- Carries a robot's wrist and its two motors. Datum: roll axis = x, from the roll reducer's output face; y across, z up.
- Roll reducer output: 97 mm pilot, twelve M5 threads on 72 mm, 5 mm dowel at radius 42.
- Wrist pivot at x 354, along y. Near side: reducer with 68 mm body, its flange seated at y −71, eight M4 on 79 mm. Far side: bearing 65 mm outside, y 63 to 70.
- The wrist between them is 122 mm wide and pitches ±130°.
- Motors, 40 mm square, 102 and 128 mm long, lie across at x 117.5 and 73, z 72; belts run outside to the pivot, on pulleys that fill y 81 to 96 on either side. Mounting plates: 86 × 42 mm.
- A 20 mm torch cable follows the roll axis. It and the motors' leads come through a guide tube, put in from the fork: 48 mm spigot, three M3 on 55 mm.
- Zero marks to meet: a 6 mm key slot in the elbow housing's front face (x −6), 78 mm below the roll axis; a 5 mm pin hole in the wrist's far side, 33 mm ahead of the pivot and 19 mm below it.
- Load: 6 kg at x 458 plus a 3.3 kg wrist; 110 N m peak roll torque.
- Spatter and dust; 300 a year.

Payload and wrist load the root with only (6 × 0.458 + 3.3 × 0.4) × 9.81 ≈ 40 N m, so room and low mass decide the shape. A356, sand cast on its side with cores, makes fork, motor bay and belt rooms in one piece.

The cheeks stand 126 mm apart, which leaves the wrist 2 mm on each side. They are 8 mm thick at the machined pivot and motor seats. Outside them the belts run in rooms 20 mm deep, closed by covers on the rims. The pulleys stand 6 mm proud of the rims, so the covers are hollowed 8 mm deep.

The motors lie side by side in a bridge over the cable, 44 mm between centres for 40 mm bodies. The bridge's underside is 41 mm above the roll axis, well clear of the cable, and has a hole under each motor socket for its lead.

The root wall is 16 mm thick where the twelve screws clamp. Its inner face lies nearly 400 mm down the fork, so it is back-faced through the 48 mm bore. Both pivot seats are bored in line.

The part in build123d (millimetres):

```python
"""Forearm. x = 0 lies on the roll axis, 246 mm behind the roll reducer's output face. Only ROLL_AT counts z from the elbow's axis, 200 mm lower."""

import math
from functools import cache
from typing import NamedTuple
from build123d import *

X, Y, Z = Vector(1, 0, 0), Vector(0, 1, 0), Vector(0, 0, 1)
ELBOW_RISE = 200
FOREARM_L = 600
STOCK, THIN_STOCK, DRAFT, LEAD, PRINT = 3, 2, 1.5, 0.5, 25  # machining stock, draft, lead-in chamfer, length of a core print
PLAY = 0.02
DOWEL_PLAY = 0.2  # round a reducer's dowel, which only clocks the link: the pilot centres it and the screws drive it
PITCH = {3: 0.5, 4: 0.7, 5: 0.8, 6: 1, 8: 1.25, 10: 1.5, 12: 1.75}
CLEAR = {3: 3.4, 4: 4.5, 5: 5.5, 6: 6.6, 8: 9, 10: 11, 12: 13.5}
SEAT = {3: 6.5, 4: 8, 5: 10, 6: 11, 8: 15}
DRILL_POINT = 0.3  # of the diameter, at 118 degrees
ZERO_SLOT = (6, 3)  # width, depth: at an axis's zero two of them face each other and take a 6 mm key


class Holes(NamedTuple):
    """Holes from the points at, on a face that looks along out. A tapped one is drilled 3 pitches past its thread."""
    name: str
    at: list
    out: Vector
    d: float
    depth: float
    kind: str = "drilled"  # or tapped, reamed
    seat: tuple = None  # counterbore: diameter, depth
    pitch: float = None

    def drill(self):
        """The drill's diameter and the depth of its shoulder."""
        if self.kind == "tapped":
            pitch = self.pitch or PITCH[self.d]
            return round(self.d - pitch + 0.001, 1), self.depth + 3 * pitch
        return (round(self.d - 0.2, 1), self.depth + 1) if self.kind == "reamed" else (self.d, self.depth)

    def solids(self):
        d, depth = self.drill()
        steps = [(self.seat[0] / 2, 0), (self.seat[0] / 2, -self.seat[1]), (self.d / 2, -self.seat[1])] if self.seat else [(self.d / 2, 0)]
        steps += [(self.d / 2, -self.depth)] + ([(d / 2, -self.depth), (d / 2, -depth)] if d != self.d else [])
        steps = [*steps[1:], (0, -depth - DRILL_POINT * d)] if depth else [steps[1], (0, steps[1][1])]  # no depth: the flat-bottomed seat alone
        tool = turned([(0, 1), (steps[0][0], 1), *steps])
        return [tool.moved(seated(p, self.out)) for p in self.at]


class Bore(NamedTuple):
    """A round seat from the point at. cored: the hole that is there before; a fit is H7 and has a lead-in."""
    name: str
    at: Vector
    out: Vector
    d: float
    depth: float
    cored: float = 0
    fit: bool = False
    over: float = 1  # cleared above the mouth
    lead: bool = True

    def solids(self):
        r = self.d / 2
        mouth = [(r + LEAD, self.over), (r + LEAD, 0), (r, -LEAD)] if self.fit and self.lead else [(r, self.over)]
        return [turned([(0, self.over), *mouth, (r, -self.depth), (0, -self.depth)]).moved(seated(self.at, self.out))]


class Pocket(NamedTuple):
    """All within an outline is cleared from the floor up to height, which is negative against the plane's normal. A free face has no walls."""
    name: str
    floor: Plane
    circles: list
    height: float
    free: bool = False

    def solids(self):
        return [Solid.extrude(self.floor * outline(self.circles), self.floor.z_dir * self.height)]


class BackFace(NamedTuple):
    """A round face that looks away from the tool, which reaches it along out through a bore."""
    name: str
    at: Vector
    out: Vector
    d: float
    width: float
    bore: float

    def solids(self):
        return [Solid.make_cylinder(self.d / 2, self.width).moved(seated(self.at, -self.out))]


def cut(*features):
    for feature in features:
        add(feature.solids(), mode=Mode.SUBTRACT)


def tapped(name, at, out, size, depth):
    return Holes(name, list(at), out, size, depth, "tapped")


def through(name, at, out, size, wall, sunk=0):
    """Clearance holes for cap screws through a wall, counterbored if their heads are sunk."""
    return Holes(name, list(at), out, CLEAR[size], wall + 0.5, seat=(SEAT[size], sunk) if sunk else None)


def dowel_hole(unit, place, out):
    """Where a link slides over the dowel of a reducer's output."""
    return Holes("dowel hole", [(place * Pos(unit.pin_r, 0, unit.face)).position], out, unit.pin + DOWEL_PLAY, unit.pin + 1)


def zero_slot(start, end, out):
    """From start to end, in a face that looks along out."""
    (width, depth), run = ZERO_SLOT, Vector(end) - Vector(start)
    return Pocket("zero slot", Plane(Vector(start) - out * depth, x_dir=run, z_dir=out), [(0, 0, width / 2), (run.length, 0, width / 2)], depth + 1)


def seated(at, out, x=None):
    """The place whose z looks along out from the point at."""
    return Plane(at, x_dir=x or (Y if abs(out.X) > 0.9 else X), z_dir=out).location


def ring(at, out, pcd, count, start=0):
    place = seated(at, out)
    return [(place * Rot(0, 0, start + 360 * k / count) * Pos(pcd / 2, 0)).position for k in range(count)]


def shifted(points, by):
    return [p + by for p in points]


def flank(y):
    """The plane across a link at y, with x and z as its axes; its normal points to -y."""
    return Plane.XZ.offset(-y)


def beside(points, y):
    return [Vector(x, y, z) for x, z in points]


def rectangle(u0, u1, v0, v1, r):
    return [(u0 + r, v0 + r, r), (u1 - r, v0 + r, r), (u1 - r, v1 - r, r), (u0 + r, v1 - r, r)]


def about(x, z, size, r, more=0):
    return rectangle(x - size[0] / 2 - more, x + size[0] / 2 + more, z - size[1] / 2 - more, z + size[1] / 2 + more, r)


def inset(circles, by):
    return [(u, v, r - by) for u, v, r in circles]


def normals(circles):
    """The direction, in radians, in which each straight of the band faces."""
    return [math.atan2(b[1] - a[1], b[0] - a[0]) - math.acos((a[2] - b[2]) / math.dist(a[:2], b[:2])) for a, b in zip(circles, circles[1:] + circles[:1])]


def outline(circles):
    if len(circles) == 1:
        return Face(Wire.make_circle(circles[0][2], Plane((*circles[0][:2], 0))))
    point = lambda c, t: (c[0] + c[2] * math.cos(t), c[1] + c[2] * math.sin(t))
    ways, edges = normals(circles), []
    for k, c in enumerate(circles):
        turn = (ways[k] - ways[k - 1]) % math.tau - math.tau * (c[2] < 0)
        if c[2]:
            edges.append(Edge.make_three_point_arc(*(point(c, ways[k - 1] + f * turn) for f in (0, 0.5, 1))))
        edges.append(Edge.make_line(point(c, ways[k]), point(circles[(k + 1) % len(circles)], ways[k])))
    return Face(Wire(edges))


def slab(plane, circles, height, draft=DRAFT, edge=0):
    """An outline drawn up from a plane with draft, its top edge rounded. A negative height goes against the normal."""
    solid = Solid.extrude_taper(outline(circles), (0, 0, abs(height)), draft) if draft else Solid.extrude(outline(circles), (0, 0, abs(height)))
    if edge:
        solid = solid.fillet(edge, solid.faces().sort_by(Axis.Z)[-1].edges())
    return (solid if height > 0 else solid.mirror(Plane.XY)).moved(plane.location)


def parted(circles, near, far, edge=0, draft=1):
    """A side outline drawn both ways from the parting at y = 0."""
    return slab(Plane.XZ, circles, near, draft, edge).fuse(slab(Plane.XZ, circles, -far, draft, edge))


def turned(profile):
    """A profile of (radius, z) corners, revolved about z. A third number rounds that corner."""
    face = Face(Wire.make_polygon([(p[0], 0, p[1]) for p in profile]))
    for r, z, radius in (p for p in profile if len(p) == 3):
        face = face.fillet_2d(radius, [face.vertices().sort_by_distance((r, 0, z))[0]])
    return Solid.revolve(face, 360, Axis.Z)


class Motor(NamedTuple):
    """An AC servo motor with brake and encoder: face at z = 0, shaft along +z, plugs toward +y. Flanges after IEC 60072."""
    name: str
    size: float
    pilot: float
    pcd: float
    screw: int
    flange: float
    length: float
    shaft: float
    shaft_l: float
    plug: float
    grams: int
    sockets: tuple = (0.62, 0.9)  # for power and encoder, as shares of the length

    def holes(self, place, z=0):
        return [(place * Pos(p)).position for p in ring((0, 0, z), Z, self.pcd, 4, 45)]

    def terminal(self, encoder):
        return Vector(0, self.size / 2 + self.plug, -self.length * self.sockets[encoder])


class Reducer(NamedTuple):
    """A reducer with its own output bearing and seal: flange from z = 0 up, rear pilot below it, output face on top, with a dowel on +x."""
    name: str
    od: float
    body: float
    flange: float
    front: float
    rear: float
    pcd: float
    count: int
    screw: int
    output: float
    out_pcd: float
    out_count: int
    out_screw: int
    out_thread: float
    sleeve: float
    pin: float
    pin_r: float
    grams: tuple

    @property
    def face(self):
        return self.flange + self.front + 4

    def holes(self, place, z=0):
        return [(place * Pos(p)).position for p in ring((0, 0, z), Z, self.pcd, self.count, 180 / self.count)]

    def out_holes(self, place, above=0):
        return [(place * Pos(p)).position for p in ring((0, 0, self.face + above), Z, self.out_pcd, self.out_count, 180 / self.out_count)]


SERVO = "AC servo motor {}, 220 V, 3000 rpm (6000 at most), with shaft seal, 24 V brake {} N m, thermal protector and 17-bit multi-turn absolute encoder"
PITCH_MOTOR = Motor(SERVO.format("100 W, 0.32 N m", 0.4), 40, 30, 46, 4, 6, 102, 8, 25, 3, 650)
TWIST_MOTOR = Motor(SERVO.format("150 W, 0.48 N m", 0.6), 40, 30, 46, 4, 6, 128, 8, 25, 3, 800, (0.62, 0.86))
ROLL_REDUCER = Reducer("large-bore strain wave reducer size 32, 50 to 1, 65 N m (130 at most), hollow shaft 46, crossed roller bearing for 580 N m of tilt", 147, 115, 11,
                       10, 32, 132, 12, 5, 97, 72, 12, 5, 9, 62, 5, 42, (2300, 1300, 500))
PITCH_REDUCER = Reducer("strain wave reducer size 20, flat, 50 to 1, 25 N m, crossed roller bearing for 120 N m of tilt", 88, 68, 6, 22, 2, 79, 8, 4, 54, 42, 8, 4, 10,
                        20, 4, 21, (400, 400, 60))
BELT_PITCH = 5


def belt_span(small, large, teeth):
    """The centre distance at which a belt of so many teeth is taut."""
    r0, r1, span = small * BELT_PITCH / math.tau, large * BELT_PITCH / math.tau, teeth * BELT_PITCH / 2
    for _ in range(20):
        a = math.asin((r1 - r0) / span)
        span = (teeth * BELT_PITCH - r0 * (math.pi - 2 * a) - r1 * (math.pi + 2 * a)) / (2 * math.cos(a))
    return span


ROLL_SEAT = 221
ROLL_AT = seated((ROLL_SEAT, 0, ELBOW_RISE), X)
SLOT = 2
ROOT_X, ROOT_R, ROOT_WALL, ROOT_NOSE = 243, 79, 264, (297, 46)
ROOT_SEAT = ROLL_SEAT + ROLL_REDUCER.face
ROOT_FACE, ROOT_FACE_D, ROOT_BORE = ROOT_WALL - THIN_STOCK, 84, 48  # the machined face under the output screws' washers and the guide tube
CHEEK = [(263, 6, 16), (285, 14, 24), (362, -42, -65), (480, -140, -122), (FOREARM_L, 0, 57), (570, 162, -102), (305, -190, 302), (264, 93, 17)]
CHEEK_IN, CHEEK_FLOOR, CHEEK_OUT, CHEEK_RIM = 63, 71, 90, 11
THROAT, BRIDGE_Z, BRIDGE_END, BAY_X, BAY_Z = (44, 318), 41, 420, (266, 410), (46, 97)
CHEEK_SCREWS = [(253, 30), (262, 104), (375, 98), (448, 80), (528, 60), (610, 50), (624, -45), (511, -16), (408, 18), (304, 5)]
WRIST_MOTOR_Z, WRIST_WINDOW, WRIST_PLATE, WRIST_PLATE_SCREWS = 72, (28, 23), (86, 42), [(u, v) for u in (-35, 35) for v in (-7, 7)]
PITCH_TEETH = (22, 36)
PITCH_BELT = 128
TWIST_TEETH = (22, 18)
TWIST_BELT = 136
PITCH_MOTOR_X = FOREARM_L - math.sqrt(belt_span(*PITCH_TEETH, PITCH_BELT) ** 2 - WRIST_MOTOR_Z**2)
TWIST_MOTOR_X = FOREARM_L - math.sqrt(belt_span(*TWIST_TEETH, TWIST_BELT) ** 2 - WRIST_MOTOR_Z**2)
PITCH_MOTOR_AT = seated((PITCH_MOTOR_X, -CHEEK_FLOOR, WRIST_MOTOR_Z), -Y, -X)
TWIST_MOTOR_AT = seated((TWIST_MOTOR_X, CHEEK_FLOOR, WRIST_MOTOR_Z), Y, X)
PITCH_AT = seated((FOREARM_L, -CHEEK_FLOOR - PITCH_REDUCER.flange, 0), Y)
FOREARM_EARTH = (15, -54)
GUIDE_PCD = 55
PLUG_HOLE, ROLL_ZERO_R, PITCH_ZERO = 22, 78, (33, -19, 5)  # under each socket of the wrist motors; x, z and diameter of the wrist's zero pin
TRUNNION_BEARING = (50, 65, 7)


def machine(cuts):
    """Cuts the features of all set-ups from the part that is being built."""
    for features in cuts.values():
        cut(*features)


WRIST_MOTORS = [(-1, PITCH_MOTOR_X), (1, TWIST_MOTOR_X)]  # side and place


@cache
def forearm_body():
    cast_floor = CHEEK_FLOOR - 1
    with BuildPart() as arm:
        add(parted(inset(CHEEK, -1.5), CHEEK_OUT + THIN_STOCK, CHEEK_OUT + THIN_STOCK))
        root = turned([(0, ROOT_X - 10), (ROOT_R, ROOT_X - 10), (ROOT_R, ROOT_X + 7, 10), (ROOT_NOSE[1], ROOT_NOSE[0]), (0, ROOT_NOSE[0] + 2)]).moved(seated((0, 0, 0),
                X))
        add(root & parted(rectangle(ROOT_X - STOCK - 1.5, FOREARM_L, -200, 200, 10), CHEEK_OUT, CHEEK_OUT))
        for side, x in WRIST_MOTORS:  # a belt room in each cheek, with pads for the motor plate and the pivot
            room = slab(flank(side * (CHEEK_OUT + STOCK)), inset(CHEEK, CHEEK_RIM), side * (CHEEK_OUT + STOCK - cast_floor), DRAFT, 2)
            pads = [slab(flank(side * CHEEK_IN), c, -side * (CHEEK_FLOOR + THIN_STOCK - CHEEK_IN))
                    for c in (about(x, WRIST_MOTOR_Z, WRIST_PLATE, 14), [(FOREARM_L, 0, 49)])]
            add(room.cut(*pads), mode=Mode.SUBTRACT)
    return arm.part


@cache
def forearm_gap():
    """The room between the cheeks, under the bridge and ahead of it."""
    nose, end = THROAT, FOREARM_L + 57 + PRINT
    plan = [(ROOT_WALL + 3, -nose[0] + 3, 3), (nose[1] - 28, -nose[0] - 20, -20), (nose[1] + 10, -CHEEK_IN + 20, 20), (end + 20, -CHEEK_IN + 3, 3)]
    plan += [(x, -y, r) for x, y, r in plan[::-1]]
    side = [(ROOT_WALL, -ROOT_R - 4, 10), (end - 10, -ROOT_R - 4, 10), (end - 10, 104, 10), (BRIDGE_END + 10, 104, 10), (BRIDGE_END - 22, BRIDGE_Z + 22, -22),
            (ROOT_WALL - 10, BRIDGE_Z - 10, 10)]
    return slab(Plane.XY.offset(-150), plan, 300, 0) & parted(side, CHEEK_IN + 5, CHEEK_IN + 5)


@cache
def forearm_bay():
    """The motors' room in the bridge, with a window in each cheek. It runs back to the root's wall, so that the casting has no heavy place there."""
    with BuildPart() as bay:
        add(slab(flank(CHEEK_IN), [(BAY_X[0] + 6, BAY_Z[0] + 6, 6), (BAY_X[1] - 12, BAY_Z[0] + 14, 12), (BAY_X[1] - 12, BAY_Z[1] - 17, 12),
                                   (BAY_X[0] + 56, BAY_Z[1] + 1, 8), (BAY_X[0] + 8, BAY_Z[1] + 1, 8)], 2 * CHEEK_IN, 0))
        for side, x in WRIST_MOTORS:
            add(slab(flank(side * (CHEEK_IN - 4)), about(x, WRIST_MOTOR_Z, [2 * v for v in WRIST_WINDOW], 5, 0.5), -side * (PRINT + 12), 1))
    return bay.part


ROOT_HOLES = through("reducer screws", shifted(ROLL_REDUCER.out_holes(ROLL_AT), -Z * ELBOW_RISE), -X, ROLL_REDUCER.out_screw, ROOT_FACE - ROOT_SEAT)
GUIDE_POINTS = ring((ROOT_SEAT, 0, 0), X, GUIDE_PCD, 3, -90)
WRIST_SOCKETS = [(place * Pos(motor.terminal(encoder))).position for motor, place in ((PITCH_MOTOR, PITCH_MOTOR_AT), (TWIST_MOTOR, TWIST_MOTOR_AT)) for encoder in (0, 1)]
FOREARM_PLUG_HOLES = Holes("plug holes", [Vector(p.X, p.Y, BRIDGE_Z) for p in WRIST_SOCKETS], -Z, PLUG_HOLE, 8)


def plate_points(side, x, y=CHEEK_FLOOR):
    return [Vector(x + u, side * y, WRIST_MOTOR_Z + v) for u, v in WRIST_PLATE_SCREWS]


def cheek_cuts(side, x, seat):
    out, floor = Y * side, CHEEK_FLOOR - CHEEK_IN
    return [Pocket("cover face", flank(side * CHEEK_OUT), rectangle(ROOT_X, FOREARM_L + 62, -62, 118, 3), -side * (THIN_STOCK + 1), True),
            tapped("cover screws", beside(CHEEK_SCREWS, side * CHEEK_OUT), out, 4, 9),
            Pocket("motor plate face", flank(side * CHEEK_FLOOR), about(x, WRIST_MOTOR_Z, WRIST_PLATE, 14, SLOT), -side * (CHEEK_OUT - CHEEK_FLOOR + 1)),
            tapped("motor plate screws", plate_points(side, x), out, 4, floor + 1.5),
            Bore("pivot face", (FOREARM_L, side * CHEEK_FLOOR, 0), out, PITCH_REDUCER.od + 3, 0, over=CHEEK_OUT - CHEEK_FLOOR + 1),
            Bore("pivot seat", (FOREARM_L, side * CHEEK_FLOOR, 0), out, seat, floor + 1, fit=True)]


FOREARM_CUTS = dict(
    near=[*cheek_cuts(*WRIST_MOTORS[0], PITCH_REDUCER.body),
          tapped("reducer screws", PITCH_REDUCER.holes(PITCH_AT, PITCH_REDUCER.flange), -Y, PITCH_REDUCER.screw, CHEEK_FLOOR - CHEEK_IN + 1.5)],
    far=[*cheek_cuts(*WRIST_MOTORS[1], TRUNNION_BEARING[1] + PLAY),
         Holes("zero pin hole", [Vector(FOREARM_L + PITCH_ZERO[0], CHEEK_FLOOR, PITCH_ZERO[1])], Y, PITCH_ZERO[2], CHEEK_FLOOR - CHEEK_IN + 1, "reamed")],
    root=[Bore("root face", (ROOT_X, 0, 0), -X, 2 * ROOT_R + 4, 0, over=STOCK + 3),
          Bore("reducer seat", (ROOT_X, 0, 0), -X, ROLL_REDUCER.output, ROOT_SEAT - ROOT_X, fit=True),
          Bore("cable bore", (ROOT_SEAT, 0, 0), -X, ROOT_BORE, ROOT_WALL - ROOT_SEAT + 1, fit=True),
          BackFace("screw face", Vector(ROOT_FACE, 0, 0), -X, ROOT_FACE_D, 6, ROOT_BORE),
          dowel_hole(ROLL_REDUCER, Pos(0, 0, -ELBOW_RISE) * ROLL_AT, -X), zero_slot(*[(ROOT_X, 0, v * 6 - ROLL_ZERO_R) for v in (-1, 1)], -X),
          ROOT_HOLES, tapped("guide tube screws", GUIDE_POINTS, -X, 3, ROOT_FACE - ROOT_SEAT + 1.5),
          tapped("earth and clip screws", [Vector(ROOT_X, v * FOREARM_EARTH[0], FOREARM_EARTH[1]) for v in (-1, 1)], -X, 4, ROOT_WALL - ROOT_X + 2)])

with BuildPart() as arm:
    add(forearm_body())
    add(forearm_gap(), mode=Mode.SUBTRACT)
    add(forearm_bay(), mode=Mode.SUBTRACT)
    machine(FOREARM_CUTS)
    cut(FOREARM_PLUG_HOLES)

result = arm.part
```
